- Job: a check valve over a row of drain slots in the tail of a pool cleaning robot. Pump suction inside the hull must shut it; water must push it open when the robot is lifted out.
- Datum: the line where the slotted wall's outer face meets the ceiling above it, at the middle of the row.
- Slots: six, 9 wide at 15.5 pitch, from 23 to 49 mm below the ceiling. Going down, the wall leans 0.9 degrees toward the hull's inside.
- Ceiling: 3 mm thick, with four 3.2 mm holes, 6.2 mm behind the wall, 20 and 40 mm to each side of the middle.
- Above the ceiling: the hull's inside, free for at least 20 mm over the holes, and within reach through the filter bay once its basket is out.
- A screw sits in a 7 mm recess at the middle, also 6.2 mm behind the wall. A driver must reach it from below with the flap in place.
- Room: 19 mm behind the wall.
- Suction: up to 0.05 bar. Chlorinated water.
- 60,000 a year.

The flap must seal under slight suction and yield to a little water, so it is a soft hanging leaf. Silicone bears the chlorine and stays flexible.

The leaf is 96 x 56 mm and 1.5 mm thick. It laps the slots by about 4.5 mm at the ends and 7 mm below. Across a 9 mm slot, 0.005 MPa bends it to 0.005 x 9² / (2 x 1.5²) = 0.09 MPa, so it isn't sucked through.

A top strip, 11 mm deep and 2 mm thick, lies against the ceiling. Four studs grow from it, with 3.1 mm necks and 4.6 mm barbs. Their thin tails enter the holes first and are pulled from above, so no screws are needed. When the barb's cone meets the hole, 12.4 mm of tail stands above the ceiling to grip; a tail 10 mm shorter would leave only 2.4 mm. Once seated, the tails stand 18 mm above the ceiling, within the 20 mm that is free there. A notch 9 mm wide leaves the way to the screw open.

It is compression moulded in one piece. The barbs have no slides, as they are soft enough to strip out of the mould.

The model, in build123d:

```python
"""Drain flap."""

import functools
import math
from build123d import *

WALL = 3
DRAFT = 1
DRAIN_Y = 268
FLAP_STUDS = (-40, -20, 20, 40)
STUD_Y = 278
SIDE = Plane.YZ  # sketches in y and z, extruded along x
FRONT = Plane.XZ  # sketches in x and z, extruded along -y


def join(*shapes):
    add(list(shapes))


def cut(*shapes):
    add(list(shapes), mode=Mode.SUBTRACT)


def taper(height, draft=DRAFT):
    return abs(height) * math.tan(math.radians(draft))


def rect(u0, u1, v0, v1, radius=0, far_radius=None):
    far = radius if far_radius is None else far_radius
    return [(u0, v0, radius), (u1, v0, radius), (u1, v1, far), (u0, v1, far)]


def outline(corners, grow=0):
    """A closed sketch line through corners (u, v) or (u, v, fillet radius), offset outward by grow."""
    points = [Vector(*c[:2]) for c in corners]
    hand = math.copysign(1, sum(a.cross(b).Z for a, b in zip(points, points[1:] + points[:1])))
    stops = []
    for k, corner in enumerate(corners):
        a, b = (points[k] - points[k - 1]).normalized(), (points[(k + 1) % len(points)] - points[k]).normalized()
        out = Vector(a.Y + b.Y, -a.X - b.X) * hand / (1 + a.dot(b))
        tip, convex = points[k] + out * grow, math.copysign(1, a.cross(b).Z * hand)
        if len(corner) > 2 and corner[2]:
            radius = max(corner[2] + convex * grow, 0.2)
            reach = radius * math.sqrt((1 - a.dot(b)) / (1 + a.dot(b)))
            stops.append([tip - a * reach, tip - (out - out.normalized()) * radius * convex, tip + b * reach])
        else:
            stops.append([tip])
    edges = []
    for here, ahead in zip(stops, stops[1:] + stops[:1]):
        if len(here) == 3:
            edges.append(Edge.make_three_point_arc(*here))
        if (ahead[0] - here[-1]).length > 1e-6:
            edges.append(Edge.make_line(here[-1], ahead[0]))
    return Wire(edges)


def drawn(sketch, z0, z1, draft=DRAFT, grow=0, on=Plane.XY):
    """An extrusion of sketch(offset) from z0 to z1 that narrows by the draft on its way; a negative draft widens it."""
    start = on.offset(z0) * sketch(grow)
    if not draft:
        return Solid.extrude(Face(start), on.z_dir * (z1 - z0))
    end = on.offset(z1) * sketch(grow - taper(z1 - z0, draft))
    flat = lambda a, b: a.geom_type == GeomType.LINE and (a % 0).cross(b % 0).length < 1e-9
    sides = [Face(Wire.make_polygon([a @ 0, a @ 1, b @ 1, b @ 0])) if flat(a, b) else Shell.make_loft([Wire([a]), Wire([b])], ruled=True).face() for a, b in zip(start.edges(), end.edges())]
    return Solid(Shell([Face(start), *sides, Face(end)]))


def pad(corners, z0, z1, draft=DRAFT, grow=0, on=Plane.XY):
    return drawn(functools.partial(outline, corners), z0, z1, draft, grow, on)


def across(corners, x0, x1, grow=0):
    """A side profile drawn straight across the robot."""
    return pad(corners, x0, x1, 0, grow, SIDE)


def turned(profile):
    """A profile of (radius, z) revolved about z."""
    return Solid.revolve(Face(FRONT * outline(profile)), 360, Axis.Z)


stud = turned([(0, -1), (1.55, -1), (1.55, WALL), (2.3, WALL), (2.3, WALL + 0.6), (1.1, WALL + 4), (1, WALL + 18), (0, WALL + 18)])  # the long tail can be gripped before the barb enters its hole
with BuildPart() as part:
    join(across([(0, 0), (11, 0), (11, -2), (1.5, -2, 1), (1.5, -56), (0, -56)], -48, 48))
    with Locations(*((x, STUD_Y - DRAIN_Y - 3.8) for x in FLAP_STUDS)):
        add(stud)
    cut(pad(rect(-4.5, 4.5, 2, 14, 2), -3, 1, 0))  # for the tail screw's driver

result = part.part
```
